The battery well of a toy needs a terminal plate at each end of its row of three AA cells, the same piece for plus and minus. Datum: the well's floor. The cell's axis is 7.15 mm above it. The plate drops into a slot 11.2 mm wide and 0.9 mm deep in the end wall, open at the top. Under it a slit, 3.3 by 1 mm, goes through the 1.8 mm floor, and a wire is soldered on below.

At the plus end, two plastic lips with an 8 mm gap stand 2 mm proud of the slot's back; the cell's raised cap must touch through the gap, but a flat minus end must not. At the minus end a coil spring, 4.1 mm inside, is soldered on and pushes with 6 N. Current is up to 1.2 A. 80,000 a year.

One plate serves both ends if its raised point does two jobs. I emboss a pip 1 mm high, 2 mm across at the top and 4 mm at its foot, on the cell's axis. With the 0.3 mm strip it stands 1.3 mm out from the slot's back, 0.7 mm behind the lips. A plus cap reaches it and a flat minus end doesn't. At the other end the pip's foot centres the 4.1 mm spring for soldering.

The plate is 11 mm wide and 12.5 mm high, blanked from steel strip and nickel plated, so that it solders well and doesn't rust against the cell. Stamping gives pip and outline in one tool.

A 3 mm wide tag passes through the slit and is bent over under the floor once the plate is in. It locks the plate without a screw, and its 3 mm foot takes the wire. At 1.2 A it carries 1.2 / (3 × 0.3) = 1.3 A/mm², so it stays cool.

The part in build123d (millimetres):

```python
"""End contact, drawn lying on its back: y = 0 is the well's floor and y runs up from it; z = 0 is the slot's back and z points to the cell."""

import math
from build123d import *

CELL_D = 14.3
CELL_PITCH = 15
WELL_WALL = 1.8
STRIP, FOLD_R, PIP_D, PIP_HIGH = 0.3, 0.8, 2, 1
CONTACT_WIDE, CONTACT_HIGH, TAG_WIDE, TAG_FOOT = 11, 12.5, 3, 3
TAG_KNEE = WELL_WALL + 0.04 - FOLD_R
TAG_LONG = TAG_KNEE + math.pi / 2 * (FOLD_R + STRIP / 2) + TAG_FOOT
CUT = Mode.SUBTRACT


def turned(*corners):
    """A body of revolution about z; a third number rounds that corner of its profile."""
    with BuildPart() as part:
        with BuildSketch(Plane.XZ) as profile:
            Polygon(*(c[:2] for c in corners), align=None)
            for r, z, *radius in corners:
                if radius:
                    fillet(profile.vertices().sort_by_distance((r, z, 0))[0], radius[0])
        revolve(axis=Axis.Z)
    return part.part


def contact_wide(cells):
    return CONTACT_WIDE + (cells - 1) * CELL_PITCH


def pip_places(cells):
    return [((k - (cells - 1) / 2) * CELL_PITCH, CELL_D / 2) for k in range(cells)]


cells = 1
folded = True

pip = turned((0, 0), (PIP_D / 2 + PIP_HIGH, 0), (PIP_D / 2, PIP_HIGH), (0, PIP_HIGH))
with BuildPart() as part:
    with BuildSketch():
        Rectangle(contact_wide(cells), CONTACT_HIGH, align=(Align.CENTER, Align.MIN))
    extrude(amount=STRIP)
    with BuildSketch(Plane.YZ):
        with BuildLine():
            root = Line((0.5, STRIP / 2), (-TAG_KNEE if folded else -TAG_LONG, STRIP / 2))
            if folded:
                knee = JernArc(root @ 1, (-1, 0), FOLD_R + STRIP / 2, -90)
                PolarLine(knee @ 1, TAG_FOOT, 90)
        trace(line_width=STRIP)
    extrude(amount=TAG_WIDE / 2, both=True)
    with Locations(*pip_places(cells)):
        add(pip.moved(Pos(0, 0, STRIP)))
        add(pip, mode=CUT)

result = part.part
```
